At each side of a welding gun's frame, this piece bridges the 48.9 mm between the transformer's front face and the rear face of the front plate, and joins that plate to two tie plates that lie 127 mm apart, above and below. From the front plate's rear face at mid-height, the plate's 9 mm holes are 22 mm up and down, and each tie plate's 9 mm holes are 14 and 37 mm back, all on a line 77.5 mm from the gun's middle plane; a copper foot with an M6 thread in its edge lies inside, 24.5 mm back and 66 mm from the middle plane, and on the near side only it takes a 3.5 mm earth lug, for the two feet are the two poles of the transformer's secondary. Nothing may stand out beyond 85.5 mm, the pair carries about 600 N and 120 N m at rest, three times that when the robot stops hard, and 240 are made a year.

The frame's screws arrive from outside, at the front, top and bottom edges, so the piece is a solid block with threads in its edges. It is milled from aluminium plate to 48.9 × 127 × 16 mm. The 16 mm puts the screw line in the middle of the edge, with 4 mm of metal on each side of an M8 thread, and leaves exactly 3.5 mm to the copper foot for the earth lug.

The threads are 17 mm deep, about twice their diameter, which suits aluminium. At three times the resting moment, 360 N m, the most loaded front screw takes about 1.7 kN if the joint hinges on the block's far edge.

A 6.6 mm hole at mid-height takes the earth screw through to the foot, its head sunk 7 mm so that it stays inside the outer face. The block is symmetrical about mid-height, so one piece serves both sides. On the far side the earth hole must stay empty: a screw there would short the transformer's secondary through the frame.

The part in OpenSCAD (millimetres):

```openscad
// Side block. Origin in the middle of the front edge of its inner face; x points forward, y runs along its height and z points outward.

$fn = 96;

PITCH = 1.25;     // M8
TAP_DRILL = 6.8;  // M8
CLEAR = 6.6;      // M6
CASE_H = 127;
FRONT_BOLT_X = -171;
PAD_X = FRONT_BOLT_X + 41.5;
PAD_OUT = 17.4;
CASE_FRONT = PAD_X - PAD_OUT;
FRONT_X = -68;
FRONT_T = 30;
FRONT_REAR = FRONT_X - FRONT_T;
BLOCK_T = 16;
BLOCK_SCREW_Z = 22;
TIE_SCREW_X = [-135, -112];
FOOT_T = 14;
EARTH_X = PAD_X + FOOT_T / 2;
EARTH_CB = [16, 7];  // diameter, depth
eps = 0.01;

// Cuts down from z = 0.
module bore(d, depth) {
    translate([0, 0, -depth])
        cylinder(d = d, h = depth + eps);
}

// A blind thread, drilled three pitches deeper.
module tapped(d, depth) {
    bore(d, depth);
    bore(TAP_DRILL, depth + 3 * PITCH);
}

difference() {
    translate([CASE_FRONT - FRONT_REAR, -CASE_H / 2, 0])
        cube([FRONT_REAR - CASE_FRONT, CASE_H, BLOCK_T]);

    for (s = [-1, 1]) {
        translate([0, s * BLOCK_SCREW_Z, BLOCK_T / 2])
            rotate([0, 90, 0])
                tapped(8, 17);

        for (x = TIE_SCREW_X)
            translate([x - FRONT_REAR, s * CASE_H / 2, BLOCK_T / 2])
                rotate([-90 * s, 0, 0])
                    tapped(8, 17);
    }

    translate([EARTH_X - FRONT_REAR, 0, BLOCK_T]) {
        bore(CLEAR, BLOCK_T + eps);
        bore(EARTH_CB[0], EARTH_CB[1]);
    }
}
```
